A light spring is wanted to keep a pivoted lever pressed against a screw tip 15.5 mm from the pivot, with 0.3 to 1.5 N throughout a swing of 1.7°. It has to fit round the 2.49 mm pivot pin, between two ears 6.6 mm apart inside. It can push against a fixed wall 4.1 mm from the pin's axis. On the lever it can hold in a notch 0.8 mm wide, midway between the ears, which opens at the end of a leg whose near face passes 2.2 mm from the axis; the notch runs from 3.7 to 5.2 mm along that leg, counted from abreast of the axis. The leg lies beyond the axis from the wall and slants away from the wall at 45° to 46.7° over the swing; the spring has to push it away from the axis. The air inside is ordinary and the spring is never serviced. Make 10,000 a year.

A torsion coil round the pin needs no room of its own. It is wound from 0.5 mm stainless spring wire (301) at a mean diameter of 3.5 mm, which closes to 3.4 mm on fitting and leaves 0.2 mm all round the pin.

With 4.3 turns and its legs the rate is 193,000 × 0.5⁴ / (64 × 3.4 × 4.5) = 12.3 N·mm per radian. Wound up by 45° on fitting, it gives 9.7 N·mm, or 0.6 N at the tip. The swing of 1.7° changes that by only 4%. The wire's bending stress is about 790 MPa, moderate for spring wire.

A straight leg 4.5 mm long bears on the wall. The other leg, 3.8 mm long, ends in a hook of 0.8 mm radius that enters the notch. The hook leaves the coil's lower end at mid-height, so the coil lies in the upper half between the ears, 3.1 mm high over the wire.

The part in CadQuery (millimetres):

```python
"""Return spring. The upper leg bears on the fixed wall; the lower one is hooked into the lever at half height, so that it loads both ears alike.

Drawn as fitted, wound up by 45 degrees. It must be coiled with 45 degrees less turn, 4.14 turns at a mean diameter of 3.5; coiled as drawn, it would not press at all.
The origin is on the pin's axis, midway between the ears, at the height of the optical axis.
The lever carries the mirror of a rangefinder, behind a window; the rangefinder's dial turns the screw that moves the lever.
"""

from math import asin, atan, cos, degrees, hypot, pi, radians, sin, sqrt, tan
import cadquery as cq

WALL_H = 11.2
WALL = 1
DRAFT = 1.5
BASE = 42  # twice the eyepiece's distance from the middle
BEAM_Y = 8.1
GLASS_T = 1
DIAL_X = 7.9
TRAVEL = 330  # degrees from the near stop to infinity
DRIVE_PITCH = 0.5
ARM, PIVOT_Y = 15.5, 5.2
LEVER_T = 1
MIRROR_IN, MIRROR_AHEAD = 0.1, 0.5  # the mirror's middle from its window's axis and from the beam, clear of the knee
WIRE, COIL_R, COIL_PITCH, COILS = 0.5, 1.7, 0.6, 4
WALL_LEG, LEVER_LEG, HOOK_R, HOOK_L = 4.5, 3.8, 0.8, 0.8
PIVOT_X = DIAL_X + ARM
STROKE = DRIVE_PITCH * TRAVEL / 360
SWING = degrees(atan(STROKE / ARM))
MIRROR_AT = (BASE / 2 - MIRROR_IN - PIVOT_X, BEAM_Y + MIRROR_AHEAD - PIVOT_Y)
LEG_OFF = (MIRROR_AT[1] - MIRROR_AT[0]) / sqrt(2) - GLASS_T
ABOVE = cq.Vector(0, 0, 1)


def wall_at(z):
    """Thickness of the drafted walls at z above the optical axis."""
    return WALL + (WALL_H / 2 - z) * tan(radians(DRAFT))


def splay(leg, gap):
    """Angle between a spring leg and the face that its end bears on, gap from the pivot."""
    return degrees(asin((gap - WIRE / 2) / hypot(leg, COIL_R)) - atan(COIL_R / leg))


LEG_ANGLE = 45 + SWING + splay(LEVER_LEG, LEG_OFF - LEVER_T)
WRAP = 360 * COILS + 180 - LEG_ANGLE - splay(WALL_LEG, PIVOT_Y - wall_at(COILS * COIL_PITCH))
COIL_H = COIL_PITCH * WRAP / 360

coil = cq.Wire.makeHelix(COIL_PITCH, COIL_H, COIL_R)
start = cq.Plane(origin=(COIL_R, 0, 0), xDir=(1, 0, 0), normal=(0, 2 * pi * COIL_R, COIL_PITCH))
part = cq.Workplane(start).circle(WIRE / 2).sweep(coil, isFrenet=True)

upper = part.faces("%PLANE").faces(">Z").val()
lower = part.faces("%PLANE").faces("<Z").val()
along_wall = cq.Vector(-sin(radians(WRAP)), cos(radians(WRAP)), 0)
part = part.union(cq.Solid.extrudeLinear(upper, along_wall * WALL_LEG))
part = part.union(cq.Solid.extrudeLinear(lower, cq.Vector(0, -LEVER_LEG, 0)))

hook_axis = cq.Vector(COIL_R + HOOK_R, -LEVER_LEG, 0)
lower = part.faces("%PLANE").faces("<Z").val()
part = part.union(cq.Solid.revolve(lower, 90, hook_axis, hook_axis + ABOVE))
lower = part.faces("%PLANE").faces("<Z").val()
part = part.union(cq.Solid.extrudeLinear(lower, cq.Vector(HOOK_L, 0, 0)))

result = part
```
